- Ends a switch shaft's travel at both ends, 89 degrees apart, and keeps the shaft from sliding one way.
- Fits a 34.9 mm shaft. Axial positions count from the face toward the bearing, which runs 0.5 mm from the bearing housing.
- A 6 mm cross pin goes through the shaft at 8 mm.
- Two fixed screws stand upright, 38 mm to either side of the shaft axis and 19.5 mm from the datum face. Their heads are 13 mm across flats, with tops 5 mm above the axis.
- The frame's foot lies 32 mm below the axis.
- Worst load: 115 N m, so 3.0 kN on one screw.
- Painted indoor equipment. 300 a year.

One lobe can serve both screws if its two flanks are 89 degrees short of a half turn, so each lies 45.5 degrees from the lobe's middle. Both flanks are flat and offset 5 mm from the shaft axis. Each therefore lands level on a screw head instead of on its edge. The lobe's radius is 48 mm; with its 8 mm corners, the flat runs out to about the screw's axis.

The lobe is 10 mm thick and sits at the outer end of a 25 mm hub, which puts it over the screws and leaves the inner end for the pin.

The pin passes 3.3 kN through each hub wall: 115 N m over 35 mm. With a 45 mm hub the wall is 5 mm, and the bearing stress is 110 MPa, which S235 takes. The part is milled from a block, hub and bore first, then the lobe.

CAD program (FreeCAD, mm):

```python
"""Stop cam. A collar with a lobe along x, whose flanks land on the two stop screws."""

import math
import FreeCAD as App
import Part
from FreeCAD import Vector

shaft_d = 35
shaft_turn = 89
cam_hub_d, cam_length, cam_thick, cam_radius, cam_flank, cam_corner, cam_root = 45, 25, 10, 48, 5, 8, 3.5  # the flat flanks reach the stop screws' axes
collar_pin_d = 6
collar_pin_at = 8
cam_angle = 90 - shaft_turn / 2  # the stop cam swings evenly about the upright

# the upper flank runs along u, at cam_flank from the axis; n points into the lobe
a = math.radians(cam_angle)
u = Vector(math.cos(a), math.sin(a), 0)
n = Vector(math.sin(a), -math.cos(a), 0)


def round_centre(radius, offset):
    """The point at this radius from the axis and this offset along n."""
    return u * math.sqrt(radius**2 - offset**2) + n * offset


root = round_centre(cam_hub_d / 2 + cam_root, cam_flank - cam_root)
root_out = Vector(root).normalize()
corner = round_centre(cam_radius - cam_corner, cam_flank + cam_corner)
corner_out = Vector(corner).normalize()

upper = [
    root - root_out * cam_root,
    root + (n - root_out).normalize() * cam_root,
    root + n * cam_root,
    corner - n * cam_corner,
    corner + (corner_out - n).normalize() * cam_corner,
    corner + corner_out * cam_corner,
]
lower = [Vector(p.x, -p.y, 0) for p in upper]

lobe = Part.Wire([
    Part.Arc(lower[0], lower[1], lower[2]).toShape(),
    Part.LineSegment(lower[2], lower[3]).toShape(),
    Part.Arc(lower[3], lower[4], lower[5]).toShape(),
    Part.Arc(lower[5], Vector(cam_radius, 0, 0), upper[5]).toShape(),
    Part.Arc(upper[5], upper[4], upper[3]).toShape(),
    Part.LineSegment(upper[3], upper[2]).toShape(),
    Part.Arc(upper[2], upper[1], upper[0]).toShape(),
    Part.Arc(upper[0], Vector(-cam_hub_d / 2, 0, 0), lower[0]).toShape(),
])
lobe.translate(Vector(0, 0, cam_length - cam_thick))

cam = Part.Face(lobe).extrude(Vector(0, 0, cam_thick))
cam = cam.fuse(Part.makeCylinder(cam_hub_d / 2, cam_length - cam_thick)).removeSplitter()
cam = cam.cut(Part.makeCylinder(shaft_d / 2, cam_length + 2, Vector(0, 0, -1)))
cam = cam.cut(Part.makeCylinder(collar_pin_d / 2, 2 * cam_hub_d, Vector(0, -cam_hub_d, collar_pin_at), Vector(0, 1, 0)))

result = cam
Part.show(result)
```
